The arm's main pivots have 35 mm pins held in steel fork plates only 12 thick. The plates' inner faces are 100 apart, and each plate has a hole of 50.4. I need a part that makes a proper seat for the pin in each plate: four a machine, 240 a year.

Datum is the plate's outer face. The pin measures 140 between its head and the shoulder for its nut, so each seat has to end 8 outside the plate. The head is 50 across, with a flat 20.5 from the axis. A steel block, 8 × 20, gets welded onto your part beside that flat to stop the pin turning. The washer at the other end is 56 across.

Take 100 kN on a pivot as the upper limit, half on each side, with knocks from the breaker. Both sides must line up.

In a bare 12 mm plate, 50 kN on a 35 mm pin presses with 50,000 / (35 × 12) = 119 MPa. Hammered by a breaker, that hole would wear oval. The collar lengthens the seat to 20 mm, of which 18 mm bear between the chamfers, and brings the pressure down to 50,000 / (35 × 18) = 79 MPa.

It is turned from S355 tube, which welds readily to the plate. A 50 mm spigot, 12 mm long, fills the hole in the plate and centres the collar. Outside sits a head 8 mm thick, which brings the two sides to the pin's 140 mm.

The head is 66 mm across. The locking block's far corner lies about 30 mm from the axis, so it stands fully on the face, and so does the 56 mm washer.

The 35 mm hole is bored after welding, through both sides in line, because heat would pull two finished holes apart.

CAD program (CadQuery, mm):

```python
"""Collar."""

import cadquery as cq

LEAD_IN = 1
MAIN_PIN = 35
FORK_PLATE = 12
COLLAR = (66, 8)
COLLAR_SPIGOT = 50


collar = (
    cq.Workplane("XY")
    .circle(COLLAR[0] / 2)
    .extrude(COLLAR[1])
    .faces("<Z")
    .workplane()
    .circle(COLLAR_SPIGOT / 2)
    .extrude(FORK_PLATE)
    .faces(">Z")
    .workplane()
    .hole(MAIN_PIN)
    .faces("<Z or >Z")
    .edges()
    .chamfer(LEAD_IN)
)

result = collar
```
